- Joins an alumina ring, gas-tight, to a stainless flange that grows far more than alumina does.
- Depths run from the sleeve's vacuum end toward the air.
- Flange: seat 17.5 mm across and 1 deep, ending on a ledge; then a 16.7 bore to 3.3 deep; beyond that, free room 24 across. The joint here is made from the vacuum side, after the ceramic's, and must not overheat it.
- Alumina ring: 15.38 outside, edges broken by 0.3, from 5.3 to 12 deep. It needs a stop at 5.3, and 3.5 of its outside must stay bare.
- A tube 9.65 across at 1000 V passes through, up to 0.12 off centre. Keep 0.4 clear.
- 450 N pulls the ring toward the air.
- 100 bakes at 450 °C in ultra-high vacuum; the seat then outgrows alumina of the same width by about 0.08.
- Quantity: 200 a year.

The sleeve must follow alumina at one end and steel at the other. I make it of Kovar, which matches the alumina, and let its wall take up the difference.

A rim 17.45 across and 1 high fills the flange's seat and is welded through its height. Below it the wall drops to 0.4. This skirt flexes during a bake and slows the welding heat on its way to the braze. The pull gives it 450/(π x 15.9 x 0.4) = 22.5 MPa. The rim may still yield at each bake, so samples must be cycled.

A web 0.5 thick stops the ring at 5.3. Its 10.8 hole leaves 0.575 round the tube, or 0.455 at the worst offset. The socket is 2.7 deep, so 4 of the ring stays bare, and a 0.2 chamfer at its mouth holds the filler ring.

At 200 a year I turn it from bar, bored from both ends; a drawing die would not pay.

The model, in build123d:

```python
"""Weld sleeve. z = 0 is the air end."""

from build123d import *

PLAY = 0.05  # on the diameter, where metal is brazed or welded to metal
BREAK = 0.1  # broken edges
CORNER_R = 0.3  # inside corners of bored metal
SEAT_D, SLEEVE_BORE = 17.5, 15.5
SLEEVE_D = SEAT_D - PLAY
CUP_DEPTH, WEB_HOLE = 4.8, 10.8  # the web stands clear of the live tube
SLEEVE_L = 8
WEB_T = 0.5
RIM_T = 1  # the weld fuses its whole height
SKIRT_T, SKIRT_R = 0.4, 0.2  # the wall under the rim flexes as the flange outgrows it in a bake
FILLER_SEAT = 0.2  # holds a ring of 0.4 filler wire against the ceramic
SKIRT_D, SOCKET_DEPTH = SLEEVE_BORE + 2 * SKIRT_T, SLEEVE_L - CUP_DEPTH - WEB_T
UP = (Align.CENTER, Align.CENTER, Align.MIN)
DOWN = (Align.CENTER, Align.CENTER, Align.MAX)


def rims(builder, *places):
    """The circular edges at the given (diameter, z)."""
    circles = builder.edges().filter_by(GeomType.CIRCLE)
    return [e for e in circles for d, z in places if abs(2 * e.radius - d) + abs(e.arc_center.Z - z) < 0.001]


floor, shoulder = SLEEVE_L - CUP_DEPTH, SLEEVE_L - RIM_T
with BuildPart() as sleeve:
    Cylinder(SKIRT_D / 2, shoulder, align=UP)
    Cylinder(SLEEVE_BORE / 2, SOCKET_DEPTH, align=UP, mode=Mode.SUBTRACT)
    with Locations((0, 0, SLEEVE_L)):
        Cylinder(SLEEVE_D / 2, RIM_T, align=DOWN)
        CounterBoreHole(WEB_HOLE / 2, SLEEVE_BORE / 2, CUP_DEPTH)
    fillet(rims(sleeve, (SLEEVE_BORE, SOCKET_DEPTH), (SLEEVE_BORE, floor)), CORNER_R)
    fillet(rims(sleeve, (SKIRT_D, shoulder)), SKIRT_R)
    chamfer(rims(sleeve, (SLEEVE_BORE, 0)), FILLER_SEAT)
    chamfer(rims(sleeve, (SLEEVE_D, SLEEVE_L), (SLEEVE_D, shoulder), (SLEEVE_BORE, SLEEVE_L),
                 (WEB_HOLE, floor), (WEB_HOLE, SOCKET_DEPTH)), BREAK)

result = sleeve.part
```
